In the power terminal of a motor drive, this part presses a cable lug onto a flat brass contact. It must rise with its screw, so that a fork lug slides in without anyone lifting it.

Datum: the screw's axis and the contact's top face.
- Screw: M3 x 0.5, head 5.6 mm across. Under the head is a neck 2.4 mm in diameter and 2.5 mm long, then full thread.
- A spring washer, 5.6 mm outside, 3.2 mm inside and 1 mm thick when flat and about 2 mm high when free, shares that neck.
- The part goes on over the thread and must then stay captive, with the screw free to turn.
- Four turns must open at least 1.8 mm.
- Lugs are up to 6.5 mm wide.
- Insulating ribs stand 7.05 mm apart, centred on the axis, and rise at least 4.5 mm above the contact. They may serve to stop rotation.
- Tightening torque: 0.5 N m.
- Indoor cabinet, air at 40 °C.
- 120,000 a year.

The plate has to pass an M3 thread once and never come back over it. It is therefore pierced at 3.1 mm, slipped on, and staked: a ring punch drives the lower rim in to 2.6 mm, behind the 3 mm thread but clear of the 2.4 mm neck. The punch works from below because the washer covers the top.

DC01 steel is soft enough to stake, and at 120,000 a year a piercing and blanking die suits so plain an outline. Nickel plating protects it.

Thickness follows from the neck: 2.5 - 1 for the flat washer - 0.1 of play = 1.4 mm. Four turns lift the screw 2 mm, and the plate opens 1.9. Once the screw is slack, the washer springs out, takes up that play and presses the plate onto the thread's end with roughly 100 N. The screw then turns against about 100 × 0.15 × (2.2 + 1.4) = 54 N mm, a tenth of its tightening torque: it drags, but a screwdriver turns it easily.

At 6.8 mm wide it covers a 6.5 mm lug and leaves about 0.13 mm to each rib, which stops it after a few degrees of turn. It is 6 mm long.

The screw pulls about 0.5 / (0.2 × 0.003) = 830 N. Over the washer's 16.6 mm² that is 50 MPa, which mild steel bears.

The part in build123d (millimetres):

```python
"""Clamp plate. The plate as it is staked on its screw: a ring punch drives the hole's lower rim into the neck."""

from build123d import *

UP = (Align.CENTER, Align.CENTER, Align.MIN)
CLAMP_W, CLAMP_L, CLAMP_T, CLAMP_R = 6.8, 6, 1.4, 0.8
CLAMP_HOLE_D, CLAMP_LIP_D, CLAMP_LIP_T = 3.1, 2.6, 0.5  # the hole's rim is staked in behind the thread, so that the plate rises with its screw
STAKE_RING_D, STAKE_RING_W, STAKE_RING_DEPTH = 4.2, 0.55, 0.3


def stamped_clamp_plate():
    with BuildPart() as plate:
        with BuildSketch():
            RectangleRounded(CLAMP_W, CLAMP_L, CLAMP_R)
            Circle(CLAMP_HOLE_D / 2, mode=Mode.SUBTRACT)
        extrude(amount=CLAMP_T)
    return plate.part


blank = stamped_clamp_plate()
with BuildPart() as plate:
    add(blank)
    Cylinder(STAKE_RING_D / 2, CLAMP_LIP_T, align=UP)
    Hole(CLAMP_LIP_D / 2)
    with BuildSketch(Plane.XZ), Locations((STAKE_RING_D / 2, 0)):
        Polygon((-STAKE_RING_W / 2, 0), (STAKE_RING_W / 2, 0), (0, STAKE_RING_DEPTH), align=None)
    revolve(axis=Axis.Z, mode=Mode.SUBTRACT)

result = plate.part
```
